Two of these carry the piston rods of a pneumatic gripper, one in an aluminium body and one in a steel end piece, so 1,200 are needed a year. Each guides a ground 9.96 mm steel rod that slides 12 mm for up to 40 million cycles, greased, with a side load of up to 165 N when a single off-centre stop screw takes the thrust. It goes in through a 14 mm opening, past the groove of the rod's seal, and has at least 8 mm of length beyond that groove; its seat will be bored to suit.

Phosphor bronze runs well on a ground steel rod with grease, and a plain sleeve comes straight off the lathe from bar. The bore is turned to 10 mm, 0.04 mm over the rod, and the press fit closes it by an estimated 0.02 to 0.03 mm.

I make it 7 mm long, so at least 1 mm of the space remains as a shoulder to press against. Without its edge breaks it bears on 6.4 mm, and 165 N / (10 x 6.4) is 2.6 MPa, which is low for bronze.

The outside is 13.03 mm for a 13 mm seat. That passes the 14 mm opening and holds by its press fit, with no other fastening. Both outer ends have a slim 30° lead, so it starts straight and can go in either way round.

The part in CadQuery (millimetres):

```python
"""Bearing bush."""

import math
import cadquery as cq

BREAK = 0.3
SEAL_LEAD = 30  # degrees, of an edge that a seal is pushed over or that is pressed in
ROD_BORE = 10
BUSH_D, BUSH_L, BUSH_PRESS = 13, 7, 0.03


def lead_length(lead, angle):
    return lead / math.tan(math.radians(angle))


outside = BUSH_D + BUSH_PRESS
bore = ROD_BORE
length = BUSH_L
edge = BREAK
angle = SEAL_LEAD
lead = lead_length(edge, angle)

sleeve = (
    cq.Workplane("XZ")
    .polyline(
        [
            (bore / 2 + edge, 0),
            (outside / 2 - edge, 0),
            (outside / 2, lead),
            (outside / 2, length - lead),
            (outside / 2 - edge, length),
            (bore / 2 + edge, length),
            (bore / 2, length - edge),
            (bore / 2, edge),
        ]
    )
    .close()
    .revolve(360, (0, 0), (0, 1))
)

result = sleeve
```
